- Braces a horizontal shelf against the upright lift plate that carries it. There is one at each side of the shelf, and one part should fit both.
- Datum: the corner between the lift plate's front face and the shelf's top.
- The shelf is 15 mm thick, 180 mm long and 124 mm wide. Its own screws enter its rear edge, 7.5 mm below the top.
- The load, about 82 N (estimate), hangs up to 140 mm behind the lift plate's front face. It tries to lift the shelf's front end with 82 × 140 = 11.5 N m.
- A bracket lies flat on the shelf's underside and runs out past the left gusset.
- Room on the left: 16 mm outward from the shelf's side, where a circuit board begins. On the right: 9.75 mm, where the heads of two M5 screws stand on the lift plate's front face, 39 and 57 mm above the shelf's top.
- It moves with the lift, 370 mm up and down, in a clean cabinet.
- 600 a year.

Alone, the shelf would tip about the top of its rear edge, only 7.5 mm above its screws. They would have to hold 11,500 / 7.5 = 1,530 N. A gusset whose top bears on the lift plate 65 mm higher up makes that lever 72.5 mm, and the pull falls to about 159 N.

It is a flat piece of 6061, milled to outline and 8 mm thick, so that M4 threads fit into its rear edge. Three screws come through the lift plate there, and three more pass through the gusset into the shelf's side. These holes are plain, so the same piece serves left and right.

The shape follows the load: 79.5 mm high at the plate, sloping down to the shelf's height 110 mm forward. The lower edge ends 0.5 mm above the shelf's underside, so the gusset can't hold the bracket off its seat.

The part in OpenSCAD (millimetres):

```openscad
// Shelf gusset. X = 0 is the middle of its thickness, and the front is toward -Y.
// Y = 0 is the lift plate's back face and Z = 0 lies 55 above the shelf's top,
// so the corner between the plate's front face and the shelf's top is at Y = -12, Z = -55.

$fn = 96;
eps = 0.01;

// M4 cap screws
M = 4;
PITCH = 0.7;
CLEAR = 4.5;
SCREW_L = 16;

PLATE_T = 12;
SHELF_T = 15;
SHELF_TOP = -55;
GUSSET_T = 8;
GUSSET_L = 110;
GUSSET_TOP = 10;
GUSSET_TIP = 18;

GUSSET_SCREWS_Z = [-40, -18, 0];
GUSSET_SINK = 4.5;  // counterbore in the plate
GUSSET_SIDE_SCREWS_Y = [-110, -70, -30];

back = -PLATE_T;
nose = -PLATE_T - GUSSET_L;
under = SHELF_TOP - SHELF_T + 0.5;

thread_depth = ceil(2 * (SCREW_L - PLATE_T + GUSSET_SINK + 1.5 * PITCH)) / 2;

// Tapped hole down from z = 0, drilled three pitches deeper than its thread.
module blind_thread(m, pitch, depth) {
    translate([0, 0, -depth])
        cylinder(d = m, h = depth + eps);
    translate([0, 0, -depth - 3 * pitch])
        cylinder(d = m - pitch, h = depth + 3 * pitch + eps);
}

module gusset() {
    difference() {
        rotate([90, 0, 90])
            linear_extrude(GUSSET_T, center = true)
                polygon([
                    [back, under],
                    [back, GUSSET_TOP],
                    [back - GUSSET_TIP, GUSSET_TOP],
                    [nose, SHELF_TOP],
                    [nose, under]
                ]);

        // clearance for the screws into the side of the shelf
        for (y = GUSSET_SIDE_SCREWS_Y)
            translate([0, y, SHELF_TOP - SHELF_T / 2])
                rotate([0, 90, 0])
                    cylinder(d = CLEAR, h = GUSSET_T + 2 * eps, center = true);

        // threads for the screws through the plate
        for (z = GUSSET_SCREWS_Z)
            translate([0, back, z])
                rotate([-90, 0, 0])
                    blind_thread(M, PITCH, thread_depth);
    }
}

gusset();
```
